Job: turn a link's push into jaw pressure on a roller. Three a machine, 360 a year.

Take the fulcrum as origin, x outward from the gripper's axis, y up. The link pair joins at (17, 237) and pushes with 3,380 N, outward and 43° upward. The pressure shoe hangs at (−1, −61) and presses the roller with 8,400 N, while up to 3,500 N of friction drags it down along the roller's side. The fulcrum's clevis, the links and the shoe all leave gaps of 12.8 mm. All three pivots are 12 mm screws in bushes of 14 mm outside diameter.

The roller's side leans 14° from upright and widens downward. The shoe must rock to lie flat on it, but no more than about 6° either way, and this part has to stop it. The shoe's inner floor is 16 mm from its pivot, towards the roller, and runs 50 mm up and down from there.

All forces lie in one plane and the gaps are 12.8 mm, so a flat lever of 12 mm S355 plate fits with 0.4 mm on each side. It is cut to outline, and its three 14 mm bush holes are reamed in one jig.

Bending peaks at the fulcrum. The push has a lever of 163 mm: 3,380 × 0.163 ≈ 550 N m. A hub of 27 mm radius, less its hole, sees about 96 MPa. From there the lever tapers to a 16 mm radius at the link.

The foot is two rounds of 14 mm radius, 20 mm either side of the shoe's pivot along the roller's slope. They stand 2 mm off the shoe's floor, so it rocks asin(2/20) ≈ 5.7° and stops.

A hollow between hub and foot makes room for the end of the shoe's floor when it rocks. Zinc plating protects the lever.

The model, in FreeCAD:

```python
"""Lever."""

import math

import FreeCAD as App
import Part
from FreeCAD import Vector

JAW_PLATE_Z = -1755
SEAT_T = 12
TOP_PIN = (181, -1571)
FULCRUM = (164, -1808)
SHOE_PIN = (163, -1869)
LEVER_HUB = 27
LEVER_EYE = 16
LEVER_HOLLOW = (-40, -31, -21)  # from the fulcrum; it clears the rocking shoe
LEVER_T = 12
BUSH_D = 14
FOOT_R = 14
FOOT_REACH = 20
WORK = ((106, JAW_PLATE_Z - SEAT_T), (178, -2050), (134, -2335))  # the workpiece's top, belly and foot: radius, level


def polar(radius, angle):
    return radius * math.cos(math.radians(angle)), radius * math.sin(math.radians(angle))


def taut_outline(*circles):
    """The line drawn taut, anticlockwise, round circles (x, y, r): r = 0 is a corner, a negative r a hollow."""
    following = circles[1:] + circles[:1]
    runs = []
    for (x0, y0, r0), (x1, y1, r1) in zip(circles, following):
        normal = math.degrees(math.atan2(y1 - y0, x1 - x0) + math.asin((r0 - r1) / math.hypot(x1 - x0, y1 - y0))) - 90
        runs.append((Vector(x0, y0, 0) + Vector(*polar(r0, normal)), Vector(x1, y1, 0) + Vector(*polar(r1, normal)), normal))
    edges = []
    for (x, y, r), (start, end, normal), (after, _, next_normal) in zip(following, runs, runs[1:] + runs[:1]):
        edges.append(Part.LineSegment(start, end).toShape())
        if (after - end).Length > 1e-6:
            # anticlockwise round a boss, clockwise round a hollow
            turn = (next_normal - normal) % 360 if r > 0 else -((normal - next_normal) % 360)
            middle = Vector(x, y, 0) + Vector(*polar(r, normal + turn / 2))
            edges.append(Part.Arc(end, middle, after).toShape())
    return Part.Face(Part.Wire(edges))


def from_fulcrum(point):
    return point[0] - FULCRUM[0], point[1] - FULCRUM[1]


WORK_SLOPE = math.degrees(math.atan2(WORK[1][0] - WORK[0][0], WORK[0][1] - WORK[1][1]))


def make_lever():
    """With 0.5 MPa in the gripper's cylinder, the least at which a load is lifted, each jaw presses with 7,000 N, and with 0.6
    it presses with 8,400. On the roller's cone the three then hold 2.1 and 2.5 times the rated load of 160 kg at a friction
    of 0.42 (dusty or damp), and 4 times or more at a friction of 0.6."""
    top, shoe = from_fulcrum(TOP_PIN), from_fulcrum(SHOE_PIN)
    heel, toe = (Vector(*shoe) + Vector(*polar(FOOT_REACH, WORK_SLOPE + turn)) for turn in (90, -90))
    profile = taut_outline(
        (0, 0, LEVER_HUB),
        LEVER_HOLLOW,
        (heel.x, heel.y, FOOT_R),
        (toe.x, toe.y, FOOT_R),
        (0, 0, LEVER_HUB),
        (*top, LEVER_EYE),
    )
    lever = profile.extrude(Vector(0, 0, LEVER_T))
    for x, y in ((0, 0), top, shoe):
        lever = lever.cut(Part.makeCylinder(BUSH_D / 2, LEVER_T, Vector(x, y, 0)))
    return lever


result = make_lever()
Part.show(result)
```
